The battery pack of a portable pump lies in a bay under the case and must not rattle when the pump is carried.

- Pack: 86 x 50.5 x 14.6 mm, 175 g, with ends rounded to 7 mm, so its flat face is about 72 x 48 mm.
- The pack's upper side rests on the bay's roof. Between its lower side and the flat inside of the screwed cover there is a gap of 1.4 mm.
- The part fills that gap and has to make up for differences between packs.
- It should stay with the cover when the pack is changed.
- The cover has two small screws, so the push must be light.
- Dry. 10,000 needed a year.

Only a light, lasting push is wanted, which a piece of foam gives for very little money. It is 2 mm thick, so the 1.4 mm gap squeezes it by 0.6 mm, or 30%. That leaves some travel either way for thicker and thinner packs.

At 60 x 30 mm it lies wholly on the pack's flat face, clear of the rounded ends, and it covers enough of it to keep the pack from tipping. A larger pad would only push harder on the cover's two screws.

It is die-cut from sheet and bonded to the cover, so it comes away with it. The corners are rounded to 3 mm, because sharp ones peel first.

The part in build123d (millimetres):

```python
"""Battery pad."""

from build123d import *

DRAFT = 1


def slab(sketch, z0, z1, taper=DRAFT):
    """The sketch at z0, drawn to z1 with draft."""
    base = Plane((0, 0, z0), z_dir=(0, 0, z1 - z0))
    with BuildPart() as part:
        extrude(sketch.moved(Pos(0, 0, z0)), abs(z1 - z0), dir=base.z_dir)
        if taper:
            draft(part.faces().filter_by(Plane.XY, reverse=True), base, taper)
    return part.part


at = (0, 0)
size = (60, 30)
z0 = 0
z1 = 2
r = 3
taper = 0

with BuildSketch() as plan:
    with Locations(at):
        RectangleRounded(*size, r) if r else Rectangle(*size)

result = slab(plan.sketch, z0, z1, taper)
```
